The source of a plasma cleaner has live RF leads and gives off heat. This part is the wall round it. Depths run back from the cleaner's outlet face.

- It fills the space between a front ring, ending at 9.9 mm, and steel plates starting at 74.1 mm. Joined for good, they slide on from the front.
- On the way is a 66 mm collar.
- A gas port, 19.5 mm thick, stands up from the axis at 55 mm. A block closes the rear at 75 mm.
- The leads reach 28.5 mm out, with close to 1 kV peak.
- An M3 earth post ends 34 mm from the axis, on the left, 4° below level, at 58.5 mm. Its washer is 7 mm wide.
- A 12 mm test finger must not get in. Air must, for cooling.
- Knocks reach three times the guard's own weight.
- 300 a year.

Steel sheet of 0.91 mm is perforated flat on the laser, rolled to 70 mm and welded. DC01 rolls and welds easily, and being metal the wall can be earthed.

The 68.2 mm bore passes the collar with 1.1 mm all round and stays 5.6 mm from the leads.

Twelve staggered rows of 2.5 mm holes let air through but no finger. At about 5.1 × 4.5 mm a hole, they open 4.9 / 22.8 = 21% of the perforated area. None is centred within 5 mm of the earth screw, so its washer bears on whole metal. That metal is also bare: the guard is painted once it is welded, and paint under the washer and on the post's end could keep the wall from being earthed, round leads at close to 1 kV. So before painting, both faces are masked round the earth hole, 8 mm across. The washer then covers all but a 0.5 mm rim of the bare steel outside.

A 24 mm slot, open to the rear, lets the guard slide past the gas port. Behind the port the widest gap, between port, slot and block, takes a circle of 11.5 mm. That stops the 12 mm finger.

The sheet's seam runs along the top, in line with the slot. Only the 35 mm in front of the slot then need welding.

CAD program (build123d, mm):

```python
"""Guard shell. Its front edge lies on z = 0, 9.91 mm behind the outlet face; z points to the rear, y up and x to the left.

Sizes named Y, and the y of the vent holes, are depths behind the outlet face.
"""

from math import cos, hypot, radians, sin
from build123d import *

PORT_Y = 55  # gas port and valve axis
BLOCK_Y = 75  # front of the mounting block
M3_CLEAR = 3.4
GUARD_D, GUARD_Y, GUARD_T = 70, 9, 0.91
GUARD_SEAM = 0.2
SHELL_Y = GUARD_Y + GUARD_T
SHELL_L = BLOCK_Y - GUARD_T - SHELL_Y
GUARD_SLOT, SLOT_Y = 24, PORT_Y + 1.5  # the gas port's slot, and the middle of its round end
VENT_D = 2.5
VENT_Y, VENT_ROW, VENT_ROWS = 16.2, 4.5, 12
VENT_COUNT, VENT_FIRST = 43, 6.1  # in a row; degrees from the seam to the first
VENT_STEP = (360 - 2 * VENT_FIRST) / (VENT_COUNT - 1)
SLOT_MARGIN, SCREW_MARGIN = 3, 5  # left plain
EARTH_Y, EARTH_DROP = 58.5, 4  # the earth screw; drop: degrees under the level of the axis


def polar(r, angle):
    return r * cos(radians(angle)), r * sin(radians(angle))


def vent_holes():
    """(degrees from the seam, y) of the guard's holes; plain margins stay round the slot and under the earth screw."""
    r, holes = GUARD_D / 2, []
    for row in range(VENT_ROWS):
        y, shifted = VENT_Y + row * VENT_ROW, 1 - row % 2
        for k in range(VENT_COUNT - shifted):
            angle = VENT_FIRST + (k + shifted / 2) * VENT_STEP
            from_slot = hypot(r * radians(min(angle, 360 - angle)), max(SLOT_Y - y, 0)) - GUARD_SLOT / 2
            if from_slot > SLOT_MARGIN and hypot(r * radians(angle - 90 - EARTH_DROP), y - EARTH_Y) > SCREW_MARGIN:
                holes.append((angle, y))
    return holes


r = GUARD_D / 2

def on_shell(angle, y):
    x_out, y_out = polar(1, 90 - angle)
    return Plane((r * x_out, r * y_out, y - SHELL_Y), x_dir=(0, 0, 1), z_dir=(x_out, y_out, 0))

with BuildPart() as shell:
    with BuildSketch():
        Circle(r)
        Circle(r - GUARD_T, mode=Mode.SUBTRACT)
        with Locations((0, r)):
            Rectangle(GUARD_SEAM, 4 * GUARD_T, mode=Mode.SUBTRACT)
    extrude(amount=SHELL_L)
    with BuildSketch(on_shell(0, SLOT_Y)):  # open to the rear, so that the guard slides past the gas port
        SlotCenterPoint((SHELL_L / 2, 0), (0, 0), GUARD_SLOT)
    extrude(amount=-r / 4, mode=Mode.SUBTRACT)
    with Locations(on_shell(90 + EARTH_DROP, EARTH_Y)):  # earth screw: both faces are masked round it, 8 across, before painting
        Cylinder(M3_CLEAR / 2, 4 * GUARD_T, mode=Mode.SUBTRACT)
    with Locations(*[on_shell(angle, y) for angle, y in vent_holes()]):
        Cylinder(VENT_D / 2, 4 * GUARD_T, mode=Mode.SUBTRACT)

result = shell.part
```
